Four of these blades go into each gripper, 400 a year. Blades work in pairs, one above the other, and two jaws close on each other.

Datum is the blade's inner pivot: x toward the tip, y away from the opposite jaw, z toward the partner blade, in mm. M3 screws pass at (0, 0) and (-10, 22), where 7 mm round spacers hold the pair 12 apart. A third M3 tie, 5.5 across flats, stands at (14, 12).

The tips reach x 50. There the pair must stand only 6 apart, with each blade giving half. With the gripper shut, the pivot is 5.4 from the plane where the jaws meet, and the tips should just touch.

If the servo stalls with the jaws wide open, one tip may take 56 N in the blade's plane. The 0.2 kg payload can also hang on one blade across its plane.

Flat blades with a step toward the partner bring the tips together. Each is laser-cut from 2 mm 5052-H32 and joggled by 3 mm between x 23 and 35, beyond the tie, so all three screw faces stay flat.

The gripping edge is straight from x 40 to 50 at y -5.3, which puts it 0.1 mm from the meeting plane when shut. Behind it the edge steps back and leaves a hollow between the jaws.

The blade is about 7 mm deep behind the tip and deeper toward the pivots. With 56 N at the tip it stays under 50 MPa. The payload across the blade gives 2 N × 36 mm / 4.7 mm³ = 15 MPa and bends it about 0.1 mm.

The holes are 3.4 mm. Turned over, the same blade fits the opposite jaw. Edges are tumbled, then anodised.

The model, in CadQuery:

```python
"""Raised finger."""

import cadquery as cq

SHEET, BEND_R = 2, 2  # thickness, and radius inside the bends
LINK_OFFSET = (-10, 22)
LINK_L = 44
FINGER_PLAN = [(-4.5, -4.6, 4), (7, -4.6, 4), (15, 6, 6), (36, 3, 4), (40, -5.3, 1), (50, -5.3, 1), (48, 2, 6), (36, 11, 6), (16, 18.5, 10), (-17, 28.5, 4.2)]  # from the inner pivot
FINGER_POST, JOGGLE = (14, 12), (23, 35, 3)  # joggle: from, to, rise
CLEAR = {3: 3.4, 4: 4.5, 5: 5.5, 6: 6.6, 8: 9}


def rounded(corners):
    """A face through corners (x, y, radius)."""
    points = [c[:2] for c in corners]
    face = cq.Sketch().polygon(points + points[:1])
    for x, y, radius in corners:
        if radius:
            face = face.reset().vertices(cq.NearestToPointSelector((x, y, 0))).fillet(radius)
    return face.reset()


def strip(points, thick=SHEET, radius=BEND_R):
    """The section of a bent strip: one face runs through the points, and the metal lies to its left."""
    line = [cq.Vector(*p) for p in points]
    along = [(b - a).normalized() for a, b in zip(line, line[1:])]
    left = [cq.Vector(-d.y, d.x) for d in along]
    pairs = list(zip(left[:1] + left, left + left[-1:]))
    other = [p + (m + n) * (thick / (1 + m.dot(n))) for p, (m, n) in zip(line, pairs)]
    turn = [round(m.cross(n).z, 6) for m, n in pairs]
    near = [(p.x, p.y, t and radius + thick * (t > 0)) for p, t in zip(line, turn)]
    far = [(p.x, p.y, t and radius + thick * (t < 0)) for p, t in zip(other, turn)]
    return rounded(near + far[::-1])


start, end, rise = JOGGLE

plan = (
    rounded(FINGER_PLAN)
    .push([(0, 0), LINK_OFFSET, FINGER_POST])
    .circle(CLEAR[3] / 2, mode="s")
    .reset()
)
section = strip([(-LINK_L, 0), (start, 0), (end, rise), (2 * LINK_L, rise)])

blade = (
    cq.Workplane("XZ")
    .placeSketch(section)
    .extrude(LINK_L, both=True)
    .intersect(cq.Workplane("XY").placeSketch(plan).extrude(LINK_L, both=True))
)

result = blade
```
